A rover's battery is charged through an inlet on the side of its pod. The inlet must face upwards, so that someone standing can plug in. Design the housing that holds it.

Datum: midway between the two fixing holes, on the pod's flat outer face.
- Pod wall: 2 mm aluminium, flat for 100 mm to each side. It has 4.5 mm holes 60 mm left and right, for M4 screws driven from inside the pod, and a 26 mm cable hole 18 mm above the datum.
- Inlet: 30 mm barrel reaching 46 mm down, flange 70 x 40 mm. It snaps into a 4 mm wall.
- Seal: foam strip 4 mm wide and 1.5 mm thick, to be squeezed to 1 mm.

Plugging in pushes down with up to 100 N. Sun, showers and blown sand. 24 a year.

At 24 a year a mould never pays, so I print it. ASA stands up to sunlight.

The hood is a box open towards the pod, 150 wide, 110 high and 54 mm deep. Its walls are 4 mm, as the inlet's snap requires, and the outer face is 5 mm. It prints lying on that closed face, so the cavity needs no support. The inlet's hole is 30.4 mm, in the top wall and 25 mm off the pod. The box spans the cable hole and leaves room under the barrel for the bend of the leads.

Two 14 mm bosses stand at 60 mm either side, with 5 mm holes for M4 heat-set inserts. They reach the pod wall while the rim stops 1 mm short. Tightening the screws therefore squeezes the foam to exactly 1 mm and no further.

Rain that creeps in round the inlet runs out through a 5 mm hole in the middle of the bottom wall. Without it, water would stand up to 56 mm deep, then run through the cable hole into the battery's pod.

A 100 N push at 25 mm tips the hood with 2.5 Nm. The two bosses, which press on the wall up to 7 mm below the screws' axes, answer with about 180 N each.

The part in build123d (millimetres):

```python
"""Charge hood. Lies on the pod's wall: z points outboard, y up."""

from math import cos, radians, sin
from build123d import *

HOOD_GASKET_T = 1
HOOD = (54, 150, 110)
HOOD_PITCH = 120
Y = Vector(0, 1, 0)
Z = Vector(0, 0, 1)


def circle_of(pcd, count=4, start=45):
    return [(pcd / 2 * cos(radians(start + k * 360 / count)), pcd / 2 * sin(radians(start + k * 360 / count))) for k in range(count)]


def pair_of(pitch, at=(0, 0), turn=0):
    return [(at[0] + x, at[1] + y) for x, y in circle_of(pitch, 2, turn)]


def bar(d, start, way, length, mode=Mode.ADD):
    add(Solid.make_cylinder(d / 2, length, Plane(start, z_dir=way)), mode=mode)


def disc(d, z0, z1, at=(0, 0), mode=Mode.ADD):
    bar(d, (*at, z0), Z, z1 - z0, mode)


def slab(width, depth, z0, z1, at=(0, 0), r=0, mode=Mode.ADD):
    with BuildSketch(Plane.XY.offset(z0)) as plan:
        with Locations(at):
            RectangleRounded(width, depth, r) if r else Rectangle(width, depth)
    extrude(plan.sketch, z1 - z0, mode=mode)


deep, wide, high = HOOD
with BuildPart() as hood:
    slab(wide, high, HOOD_GASKET_T, deep, r=8)
    chamfer(hood.edges().group_by(Axis.Z)[-1], 4)
    slab(wide - 8, high - 8, 0, deep - 5, r=4, mode=Mode.SUBTRACT)
    for at in pair_of(HOOD_PITCH):
        disc(14, 0, deep - 5, at)
        disc(5, 0, 10, at, Mode.SUBTRACT)  # M4 heat-set insert
    bar(30.4, (0, high / 2, deep / 2 - 2), -Y, 4, Mode.SUBTRACT)  # charging inlet
    bar(5, (0, -high / 2, deep / 2 - 2), Y, 4, Mode.SUBTRACT)  # drain

result = hood.part
```
